Design the calf cover of a toy robot's leg. A frame inside carries all leg loads, so the cover only meets a child's grip. It must suit left and right legs: 40,000 a year, indoors.

From the ankle axis, x across, y up, z rearward:
- Frame: barrels 22.8 mm across on the ankle axis, out to x = ±18; discs 14.6 mm across at y = 33.4, out to x = ±15.4; side plates with outer faces at x = ±11.8. To the rear it reaches z = 9.9 up to y = 12, rounds off to 6.6 by y = 14.6, and reaches 9.5 from y = 27 up, where its outer corners are rounded by 2.4 mm.
- Two lugs on the frame, within x = ±7.8, stick out to the rear; their undersides are at y = 30.6.
- Grooves 3.8 mm high cross the side plates at y = 18.
- The front cover meets this one at z = 0. It has two collars, bored 3.16 mm, with 1.7 mm holes at (±12.2, 18), seated at z = −8.

With no leg load to carry, this is a skin: moulded ABS, 1.5 mm thick, about 32 mm wide and 14 mm deep. It is the same left and right, so one tool serves both legs.

The frame sets its edges. The sides are cut round the ankle barrels with 0.3 mm to spare, and round the upper discs with 0.4. The lower edge arches up to y = 6.6 in the middle. The top edge lies at y = 32.4 at the sides and dips to 30.2 under the lugs, which would otherwise run into it.

Inside, an even 1.5 mm wall would fit too closely: near y = 12 the frame's rear corners, at x = ±11.8 and z = 9.9, would clear it by only 0.02 mm, less than moulding can hold. So the inner corners are cut back to x = ±12 and z = 10.1, from the lower edge up to y = 15. That gives the frame 0.2 mm each way and leaves at least 1.4 mm of wall.

Two posts, 3 mm across at the tip, reach forward through the frame's grooves into the front cover's collars. They take 1.4 mm screws from the front, so the calf shows no screw heads. Passing through the grooves, they also keep the cover from sliding up or down. Each post is long and slim, so a web ties it to the side wall. A web 1.8 mm thick, more than the 1.5 mm wall, would leave a sink mark on the flank. So it is only 0.7 mm thick at its front edge, which its draft brings to 0.8 at the back. The posts would still leave a mark: each runs solid into the cover's rounded rear edge, 3.4 mm thick, and a screw hole of 1.1 mm is too fine to core that deep. So a recess 0.5 mm deep and 4 mm high, centred on y = 18, wraps round each rear edge from x = ±10 to z = 5 on the flank, to hide it. It opens to the rear and widens slightly that way, so it leaves the mould freely. The wall beside the post is still 1 mm thick there.

A panel line and a small recess mark the back.

CAD program (build123d, mm):

```python
"""Shin rear."""

import math
from functools import cache
from build123d import *

LIMB_WALL = 1.5
SKIN_DRAFT = 1.5
DRAFT = 0.6
LINE_W, LINE_DEPTH = 0.7, 0.55  # panel lines
SCREW = 2.0
SMALL_SCREW = 1.4
PILOT = 0.79
KNEE_LOW = (6, 55.2)
ANKLE = (3, 21.9)
KNEE_R = 7.3
SIDE_PLATE = (10.4, 11.8)
SHIN_CAP = 9.5
SHIN_SCREWS = [(-12.2, 18), (12.2, 18)]
SHIN_MEET = -8
SHIN_ROWS = [(2, -15.7, 15.7, 13.8, 19.6), (9, -16, 16, 13.6, 21), (20, -15.9, 15.9, 12.9, 21.4), (31, -15.1, 15.1, 12.3, 20.2),
             (40, -14.3, 14.3, 12, 17.4), (43.8, -13.4, 13.4, 11.6, 14.8)]
BARREL_R = 11.4
CUT = Mode.SUBTRACT
BOTH = (1, -1)


def sin(a):
    return math.sin(math.radians(a))


def cos(a):
    return math.cos(math.radians(a))


def tan(a):
    return math.tan(math.radians(a))


def lean(low, high):
    """Length of the line between two leg pivots, and how far it leans back."""
    return math.dist(low, high), math.degrees(math.atan2(low[0] - high[0], high[1] - low[1]))


SHIN_L, SHIN_LEAN = lean(ANKLE, KNEE_LOW)


def outline(*corners):
    """A face in XY through corners (x, y) or (x, y, radius)."""
    face = Face(Wire.make_polygon([c[:2] for c in corners]))
    for x, y, r in (c for c in corners if len(c) > 2):
        face = face.fillet_2d(r, [face.vertices().sort_by_distance((x, y, 0))[0]])
    return face if face.normal_at().Z > 0 else -face


def plate(w, h, r=0.0, at=(0, 0)):
    """A rectangle with round corners."""
    r = min(r, min(w, h) / 2 - 0.02)
    return outline(*((at[0] + x * w / 2, at[1] + y * h / 2, r)[: 3 if r > 0 else 2] for x, y in ((-1, -1), (1, -1), (1, 1), (-1, 1))))


def disc(d, at=(0, 0)):
    return Face(Wire.make_circle(d / 2, Plane((*at, 0))))


def grown(face, by):
    face = Face(face.outer_wire().offset_2d(by, kind=Kind.INTERSECTION))
    return face if face.normal_at().Z > 0 else -face


def prism(face, z0, z1, draft=0.0):
    """The face at z0, drawn out to z1: slimmer there by the draft, or wider if that is negative."""
    if draft < 0:
        return prism(grown(face, abs(z1 - z0) * tan(-draft)), z1, z0, -draft)
    up = Vector(0, 0, abs(z1 - z0))
    solid = Solid.extrude_taper(face, up, draft) if draft else Solid.extrude(face, up)
    return Pos(0, 0, z0) * (solid if z1 > z0 else solid.mirror(Plane.XY))


def rib(x0, x1, y0, y1, z0, z1, draft=-DRAFT):
    """A block with these sides at z0; by default it thickens toward its root at z1."""
    return prism(plate(abs(x1 - x0), abs(y1 - y0), at=((x0 + x1) / 2, (y0 + y1) / 2)), z0, z1, draft)


def peg(d, z0, z1, at=(0, 0), draft=DRAFT):
    """A round of diameter d at z0, drafted like a prism."""
    h, base = abs(z1 - z0), Plane((*at, z0), x_dir=(1, 0, 0), z_dir=(0, 0, z1 - z0))
    return Solid.make_cone(d / 2, d / 2 - h * tan(draft), h, base) if draft else Solid.make_cylinder(d / 2, h, base)


def lying(axis, *profile):
    """A profile of (along, r), revolved about X or Y in the parting plane. Its end faces and shoulders lean for draft."""
    p = [list(c) for c in profile]
    way = math.copysign(1, sum(a[0] * b[1] - a[1] * b[0] for a, b in zip(profile, profile[1:] + profile[:1])))
    for k, (a, b) in enumerate(zip(profile, profile[1:] + profile[:1])):
        if a[0] == b[0]:
            p[(k + (b[1] > a[1])) % len(p)][0] -= way * (b[1] - a[1]) * tan(2)
    for k in reversed(range(len(p))):  # a small flat in the middle of each end
        a, b = p[k], p[(k + 1) % len(p)]
        if (a[1] == 0) != (b[1] == 0):
            p[k + 1:k + 1] = [[(a if a[1] == 0 else b)[0], 0.4]]
    solid = Solid.revolve(outline(*p), 360, Axis.X)
    return solid if axis == "X" else solid.rotate(Axis.Z, 90)


def bore(axis, d, a0, a1, at=0.0):
    """A plain round along X or Y in the parting plane, moved sideways by at."""
    return (Pos(0, at) if axis == "X" else Pos(at, 0)) * lying(axis, (a0, 0), (a1, 0), (a1, d / 2), (a0, d / 2))


def post(at, tip, root, d=SCREW):
    """The boss that a screw cuts its thread in."""
    return peg(2.1 * d + 0.1, tip, root, at, -DRAFT)


def pilot(at, mouth, end, d=SCREW, share=PILOT):
    return peg(share * d, mouth, end, at)


def even(rows, count):
    """Rows at even steps on curves that pass through the given ones without overshooting."""
    steps = [math.hypot(b[0] - a[0], max(abs(v - u) for u, v in zip(a[1:], b[1:]))) for a, b in zip(rows, rows[1:])]
    rates = [[(v - u) / h for u, v in zip(a, b)] for a, b, h in zip(rows, rows[1:], steps)]
    slopes = [rates[0], *([2 * p * q / (p + q) if p * q > 0 else 0 for p, q in zip(a, b)] for a, b in zip(rates, rates[1:])), rates[-1]]
    for i in range(count):
        s, k = i * sum(steps) / (count - 1), 0
        while k < len(steps) - 1 and s > steps[k]:
            s, k = s - steps[k], k + 1
        t, h = s / steps[k], steps[k]
        yield [(1 + 2 * t) * (1 - t) ** 2 * a + t * (1 - t) ** 2 * h * p + t * t * (3 - 2 * t) * b + t * t * (t - 1) * h * q
               for a, b, p, q in zip(rows[k], rows[k + 1], slopes[k], slopes[k + 1])]


def limb(rows, n, side, inset, shut=(True, True)):
    """Half of a sculpted limb along Y, on that side of z = 0; n is how full its section is.
    With an inset it is the room inside, which runs out past an end that is not shut. Both ends lean for draft."""
    y0, y1, base, wires = rows[0][0], rows[-1][0], -0.3 * bool(inset), []
    new0, new1 = (y + way * (inset if closed else -bool(inset)) for y, way, closed in zip((y0, y1), BOTH, shut))
    for y, x0, x1, rear, front in even(rows, min(3 * len(rows) - 4, 18)):
        f, mid, a, b = (y - y0) / (y1 - y0), (x0 + x1) / 2, (x1 - x0) / 2 - inset, (rear if side > 0 else front) - inset - base
        y, tip = new0 + f * (new1 - new0), (1 - 2 * f) * tan(1)
        reach = [(cos(t), sin(t), (abs(cos(t)) ** n + abs(sin(t)) ** n) ** (-1 / n)) for t in range(0, 181, 15)]
        points = [Vector(mid + (a - b * s * r * tan(SKIN_DRAFT)) * c * r, y + tip * b * s * r, side * (base + b * s * r)) for c, s, r in reach]
        ways = [Vector(-b * tan(SKIN_DRAFT), way * tip * b, way * side * b) * math.radians(15) for way in BOTH]
        wires.append(Wire([Edge.make_spline(points, ways, parameters=list(range(13)), scale=False), Edge.make_line(points[-1], points[0])]))
    return Solid.make_loft(wires)


def shell(skin, side, wall, inside=()):
    """A half shell: the skin less its room, with the ribs and posts that stand in that room."""
    with BuildPart() as room:
        add(skin(side, wall))
        if inside:
            add(list(inside), mode=CUT)
    with BuildPart() as half:
        add(skin(side, 0))
        add(room.part, mode=CUT)
    return half.part


def sunk(face, skin, side, depth, start=2.0):
    """What lies within an outline and less than depth under the skin."""
    return prism(face, side * start, side * 60) - skin(side, depth)


def panel_line(face, skin, side, start=2.0):
    return sunk(grown(face, LINE_W / 2) - grown(face, -LINE_W / 2), skin, side, LINE_DEPTH, start)


@cache
def shin_skin(side, inset):
    return limb(SHIN_ROWS, 3.8 if side > 0 else 4.6, side, inset, (False, side < 0))


def shin_notches(side):
    discs = [bore("X", 2 * BARREL_R + 0.6, -20, 20), Pos(0, SHIN_L) * bore("X", 2 * KNEE_R + 0.8, -20, 20)]
    return discs if side > 0 else [*discs, rib(-SIDE_PLATE[1] - 0.15, SIDE_PLATE[1] + 0.15, 36, 50, -SHIN_CAP - 0.15, 1), rib(-20, 20, 36, 50, -3, 1)]


def shin_edges(side):
    """The arch over the ankle; at the rear also the top edge, dipped under the frame's lugs."""
    high = 6.4 if side > 0 else 9
    arch = (disc(80, (0, high - 40)) & plate(40, 12, at=(0, 4))).faces()[0]
    top = outline((-20, 32.4), (-9.6, 32.4, 0.8), (-7.8, 30.2, 0.8), (7.8, 30.2, 0.8), (9.6, 32.4, 0.8), (20, 32.4), (20, 50), (-20, 50))
    return [prism(face, 0, side * 22, -1) for face in ((arch, top) if side > 0 else (arch,))]


webs = [rib(x, math.copysign(17, x), y - 0.35, y + 0.35, 0, 16) for x, y in SHIN_SCREWS]
with BuildPart() as piece:
    add(shell(shin_skin, 1, LIMB_WALL, [*(post(at, SHIN_MEET, 16, SMALL_SCREW) for at in SHIN_SCREWS), *webs]))
    add([*shin_notches(1), *shin_edges(1)], mode=CUT)
    add(rib(-SIDE_PLATE[1] - 0.2, SIDE_PLATE[1] + 0.2, 0, 15, 10.1, 0), mode=CUT)  # room for the frame's rear corners
    add([post(at, SHIN_MEET, 0, SMALL_SCREW) for at in SHIN_SCREWS])
    add([pilot(at, SHIN_MEET, SHIN_MEET + 5.5, SMALL_SCREW) for at in SHIN_SCREWS], mode=CUT)
    add(panel_line(outline((-8, 34), (-6, 23.2, 2), (6, 23.2, 2), (8, 34)), shin_skin, 1), mode=CUT)
    add(sunk(plate(6, 1.5, 0.3, (0, 26.2)), shin_skin, 1, LINE_DEPTH), mode=CUT)
    add([rib(s * 10, s * 18, 16, 20, 5, 16) - shin_skin(1, 0.5) for s in BOTH], mode=CUT)  # round the rear edges, to hide the posts' sink marks

result = piece.part
```
